Walking beside a pallet stacker, the operator sets speed and direction by turning a thumb control through ±35 degrees. One sits on each side of the tiller head, so 200 are needed a year. It fits on the end of a throttle rotor, 18 mm in diameter with a flat 8 mm from the axis, which sticks out 20 mm beyond the control's inner face. A fixed 12 mm grip bar runs right through. A rubber grip of 28 mm diameter begins 36 mm from the inner face. The thumb pushes with about 30 N, from above or below and sometimes in gloves.

A thumb has to find this control without looking and push it both ways. I shape it as an oval wing, about 60 mm long at its widest, that narrows to 34 mm toward the grip. Four hollows of 18 mm radius leave a ridge between them, so the thumb can push on either side.

The hollows and the tapering body would need a complicated mould. At 200 a year I sinter it in PA12 and paint it, with no tool at all.

The socket is 18.2 mm wide and 20 deep, with its flat at 8.1 mm. The flat carries the torque, 30 N x 25 mm = 0.75 N m, and the small gap leaves room for glue. Beyond the socket a 13 mm hole clears the fixed bar by 0.5 mm all round. At least 4 mm of nylon remains between the socket and the hollows. The wing is 32 mm deep, which leaves 4 mm to the rubber grip.

The part in CadQuery (millimetres):

```python
"""Butterfly."""

import math
import cadquery as cq

GRIP_BAR_D = 12


def make_butterfly():
    """A thumb wing for direction and speed, from its inner face."""
    sections = [
        cq.Workplane("XY", origin=(0, 0, z)).ellipse(wide / 2, long / 2).val()
        for z, (long, wide) in ((0, (58, 38)), (14, (60, 36)), (32, (34, 26)))
    ]
    wing = cq.Workplane(obj=cq.Solid.makeLoft(sections))

    # thumb hollows either side of a ridge
    hollows = (
        cq.Workplane("XY", origin=(0, 0, 22))
        .rarray(56, 29, 2, 2)
        .sphere(18, direct=(0, 1, 0), combine=False)
    )
    wing = wing.cut(hollows)

    bore = cq.Workplane("XY").circle((GRIP_BAR_D + 1) / 2).extrude(100, both=True)
    wing = wing.cut(bore)

    r, flat = 9.1, 8.1
    x = math.sqrt(r**2 - flat**2)
    pocket = (
        cq.Workplane("XY")
        .moveTo(-x, flat)
        .threePointArc((0, -r), (x, flat))
        .close()
        .extrude(20)
    )
    return wing.cut(pocket)


result = make_butterfly()
```
